- Keeps a gear and a bearing apart on the hollow shaft of a robot's forearm; its length sets the preload of the bearing pair.
- Shaft: 70 mm.
- At one end, the inner ring of a 70 × 90 mm angular-contact bearing, 76.4 mm across its shoulder. At the other, a flat gear face, 34 mm away.
- A nut clamps the whole stack; take 10 kN.
- Round it is a bore of 85 mm at the narrowest, with oil.
- Beside it turns another gear, 66 mm across its tips, on a parallel axis 70.6 mm from the shaft's. Its teeth lie from 1 to 16 mm short of the flat gear face, alongside the spacer.
- It turns with the shaft, up to 67 rpm.
- 1,500 a year, each matched to its gearbox.

Preload depends on length alone, so the piece is a plain tube that can be chosen by length at assembly. Anything more would only add faces to get wrong.

The outside is 74 mm, which stays within the bearing ring's 76.4 mm shoulder and well clear of the outer ring. The gear beside it sets the tighter limit: its tips come to 70.6 − 33 = 37.6 mm from the shaft's axis, so they pass the tube by 0.6 mm, or 0.5 mm if it sits off centre by its play on the shaft. A tube as wide as the shoulder would hit them. The 70.2 mm bore slides over the shaft without locating on it. That leaves a wall of 1.9 mm and a section of 430 mm², so the nut's 10 kN makes 23 MPa. The tube hardly shortens: 23 / 206,000 × 34 mm = 0.004 mm.

C45 is ample for this and needs no hardening, as nothing slides on it. It is turned from tube, which wastes little, and blackened.

The part in CadQuery (millimetres):

```python
"""J4 spacer."""

import cadquery as cq

LEAD_IN = 0.4

START, END = -18, 16  # chosen by length for the J4 bearings' preload
OUTSIDE, INSIDE = 74, 70.2

result = (
    cq.Workplane("XY", origin=(0, 0, START))
    .circle(OUTSIDE / 2)
    .circle(INSIDE / 2)
    .extrude(END - START)
    .edges("%CIRCLE")
    .chamfer(LEAD_IN)
)
```
